Each fork of a 1,500 kg pallet truck is a channel of 5 mm plate, open below, 150 mm wide inside, with its top's underside 80 mm above the floor and 5 mm inside bend radius. A pair of these parts, one along each flank, must carry two 20 mm pivot pins between which the lift linkage squeezes the fork with 40 kN. Measured forward from the wall that closes the fork's rear end, the pins lie at 43 mm, 48 mm high, and at 913 mm, 63 mm high. A 5 mm spring pin from below locks each of them. The linkage between the pair is 126 mm wide, and pallet boards 22 mm high pass underneath. Yearly need: 800.

The 5 mm flank alone would take 20 kN on 20 × 5 mm, which is 200 MPa under the pin. A 10 mm bar of S355 brings that to 100 MPa by itself, and two of them still leave 130 mm for the 126 mm linkage.

I make it one straight bar, 958 mm long, from the rear wall to 45 mm past the front pin. The squeeze between the pins then runs through a single plate: 20,000 / (10 × 47) = 43 MPa on average in the full section. The front pin lies 11.5 mm above the bar's mid-height, which adds 20,000 × 11.5 / (10 × 47² / 6) = 62 MPa of bending at the top edge. That makes 105 MPa even if the bar takes it all alone, well within S355. It stands from 28 to 75 mm above the floor, clear of the boards and of the channel's bend. Over the front bore only 2 mm is left, but the pin presses on the bore's rear side, so the squeeze doesn't pass there.

The bars are laser-cut and welded in, and the bores are reamed through the finished fork. The 5 mm locking holes come up from below, square to the squeeze.

The part in CadQuery (millimetres):

```python
"""Fork stiffener, as it is in the finished fork: the rear wall is at x = 158, the fork's tip lies toward -x, and z = 0 is the floor."""

import cadquery as cq

STIFFENER_X, STIFFENER_Z, STIFFENER_T = -800, (28, 75), 10
ROCKER_PIN = (-755, 63)
LEVER_PIN = (115, 48)
BIG_PIN = 20
PIVOT_LOCK = (5, 18)
BACK_X = 158


bar = (
    cq.Workplane("XY", origin=(STIFFENER_X, 0, STIFFENER_Z[0]))
    .box(BACK_X - STIFFENER_X, STIFFENER_T, STIFFENER_Z[1] - STIFFENER_Z[0], centered=(False, True, False))
    .edges("|Y")
    .fillet(2)
)

pins = cq.Workplane("XZ").pushPoints([ROCKER_PIN, LEVER_PIN]).circle(BIG_PIN / 2).extrude(STIFFENER_T, both=True)
bar = bar.cut(pins)

for x, z in (ROCKER_PIN, LEVER_PIN):  # for the spring pins, from below and square to the linkage's squeeze
    bar = bar.cut(cq.Workplane("XY").center(x, 0).circle(PIVOT_LOCK[0] / 2).extrude(z))

result = bar
```
